Job: carry a sonar, an infrared docking receiver and a charging contact block behind the front shell of a round robot.

Heights are above the base plate's top; distances forward are from the robot's axis.
- All three units seat on one upright face, 243 mm forward.
- Sonar: M30 thread with nut, on centre, 152.1 mm high.
- Receiver: two M3 at ±25 mm, 72.1 mm high, lead in the middle.
- Contact block: two M4 at ±29 mm, 27.1 mm high; its two leads leave on centre at 17.1 mm.
- Base plate: two M6 threads at ±48 mm, 219 mm forward. The plate ends at 241 mm.
- A circuit board ends 203 mm forward; a deck lies 178 mm up; the shell's inside radius is 262 mm.

The sonar stands 1 mm proud of the shell, and the contact block's two strips 0.5 mm, the upper one 33.1 mm high. A bump pushes the sonar back by up to 1 mm; a flat wall then bears on the strips too, with up to 300 N. Indoor use, 200 a year.

One face for three units keeps them in line with the shell's openings, so I make a single angle rather than three brackets. It is 2.28 mm mild steel, laser-cut with all its holes, bent once and powder coated.

The foot runs from 207 to 243 mm and stays 4 mm clear of the board. The upright is 120 mm wide and 174 mm high, which leaves 4 mm under the deck. Its corners lie at a radius of 250 mm, inside the shell.

The bump decides the stiffness. Pushing the sonar back by 1 mm takes at most 3 x 210,000 x 118.5 / 152³ = 21 N. At the bend that gives 21 x 152 / 104 = 31 MPa. A flat wall's 300 N, all on the upper strip, add 300 x 33.1 / 104 = 95 MPa. The sum of 126 MPa is under the steel's 235 MPa, so the plate springs back.

The sonar's hole is 30.5 mm. A 10 mm hole passes the receiver's lead and a 15 mm hole the two contact leads. The laser leaves sharp edges on which the leads can chafe through, so I have both holes rounded by 0.5 mm on both faces before coating. The fixing holes have normal clearance.

The model, in build123d:

```python
"""Sensor bracket. z = 0 is the floor, the base plate's top lies at z = 107.94, and +x points forward from the robot's axis."""

import math
from build123d import *

BASE_T = 7.94
GAUGE_13 = 2.28
CLEARANCE = {3: 3.4, 4: 4.5, 6: 6.6, 8: 9}  # holes for metric screws
FRONT = 270
SIDES = (-1, 1)
SONAR_Z = 260
DOCK_Z = 180
CASTOR_H = 100  # floor to the top of its plate
BASE_Z = CASTOR_H + BASE_T
SENSOR_Y, SENSOR_PLATE, SENSOR_FOOT, SENSOR_SCREW = 243, (120, 282), 207, (48, 219)
BLOCK_Z = 125
BLOCK_SCREW_X = 29
BLOCK_SCREW_Z = 135
DOCK_SCREW_X, DOCK_LEAD_HOLE, CONTACT_LEAD_HOLE, SONAR_THREAD = 25, 10, 15, 30
LEAD_EDGE = 0.5  # rounding of the lead holes on both faces, before coating, so that no lead chafes
FLIP = Rot(180, 0, 0)


def turns(path):
    """The left normals of a path's legs, and the angle by which it turns left at each point."""
    ways = [(Vector(b[:2]) - Vector(a[:2])).normalized() for a, b in zip(path, path[1:])]
    angles = [math.degrees(math.atan2(a.cross(b).Z, a.dot(b))) for a, b in zip(ways, ways[1:])]
    return [Vector(-way.Y, way.X) for way in ways], [0, *angles, 0]


def shifted(path, by):
    """The path that runs parallel to this one, on its left."""
    normals, angles = turns(path)
    out = []
    for point, before, after, angle in zip(path, [normals[0], *normals], [*normals, normals[-1]], angles):
        spot = Vector(point[:2]) + (before + after) * (by / (1 + before.dot(after)))
        out.append((spot.X, spot.Y, *(radius - by * math.copysign(1, angle) for radius in point[2:])))
    return out


def outline(path, plane=Plane.XZ):
    """A closed sketch through the points; a third number rounds that corner."""
    with BuildSketch(plane) as sketch:
        Polygon(*(point[:2] for point in path), align=None)
        for u, v, radius in (point for point in path if len(point) > 2):
            fillet(sketch.vertices().sort_by_distance((u, v, 0))[0], radius)
    return sketch.sketch.faces()[0]


def wall(path, thickness):
    """The section of a wall that lies on the left of the path."""
    return outline([*path, *shifted(path, thickness)[::-1]])


def bent(thickness, *corners):
    """A strip of sheet on the left of the corners, with an inner bend radius of one thickness."""
    angles = turns(corners)[1]
    return [corners[0], *((*corner, thickness * (2 if angle > 0 else 1)) for corner, angle in zip(corners[1:-1], angles[1:-1])), corners[-1]], thickness


def strip(section, width, corner=3):
    """Adds a bent strip, as wide in y as given, with its four free corners rounded."""
    path, thickness = section
    blank = extrude(wall(path, thickness), amount=width / 2, both=True)
    tips = [(u, y, v) for u, v in (shifted(path, thickness / 2)[end][:2] for end in (0, -1)) for y in (-width / 2, width / 2)]
    fillet([blank.edges().sort_by_distance(tip)[0] for tip in tips], corner)


def holes(d, places, depth=20):
    """Cuts a hole along the z of each place, as deep to either side."""
    with Locations(*places):
        Cylinder(d / 2, 2 * depth, mode=Mode.SUBTRACT)


def radial(bearing, r, z, lean=0):
    """A place on a round wall: z points outward, leaning up, and x runs level."""
    return Rot(0, 0, bearing) * Pos(r, 0, z) * Rot(0, -lean, 0) * Location(Plane.YZ)


SENSOR_SCREWS = [Pos(side * SENSOR_SCREW[0], -SENSOR_SCREW[1], BASE_Z + GAUGE_13) for side in SIDES]


def face_on(bearing, r, z, x=0):
    return radial(bearing, r, z) * Pos(x, 0)


BLOCK_SCREWS = [face_on(FRONT, SENSOR_Y - GAUGE_13, BLOCK_SCREW_Z, side * BLOCK_SCREW_X) * FLIP for side in SIDES]
DOCK_SCREWS = [face_on(FRONT, SENSOR_Y - GAUGE_13, DOCK_Z, side * DOCK_SCREW_X) * FLIP for side in SIDES]
SENSOR_BRACKET = bent(GAUGE_13, (SENSOR_FOOT, BASE_Z), (SENSOR_Y, BASE_Z), (SENSOR_Y, SENSOR_PLATE[1]))

back = Rot(0, 0, -FRONT)
with BuildPart() as bracket:
    strip(SENSOR_BRACKET, SENSOR_PLATE[0])
    holes(CLEARANCE[6], [back * place for place in SENSOR_SCREWS])
    holes(CLEARANCE[4], [back * place for place in BLOCK_SCREWS])
    holes(CLEARANCE[3], [back * place for place in DOCK_SCREWS])
    holes(DOCK_LEAD_HOLE, [radial(0, SENSOR_Y, DOCK_Z)])
    holes(CONTACT_LEAD_HOLE, [radial(0, SENSOR_Y, BLOCK_Z)])
    holes(SONAR_THREAD + 0.5, [radial(0, SENSOR_Y, SONAR_Z)])
    rims = [(x, 0, z + d / 2) for d, z in ((DOCK_LEAD_HOLE, DOCK_Z), (CONTACT_LEAD_HOLE, BLOCK_Z)) for x in (SENSOR_Y - GAUGE_13, SENSOR_Y)]  # a spot on each edge
    fillet([bracket.edges().sort_by_distance(rim)[0] for rim in rims], LEAD_EDGE)

result = bracket.part
```
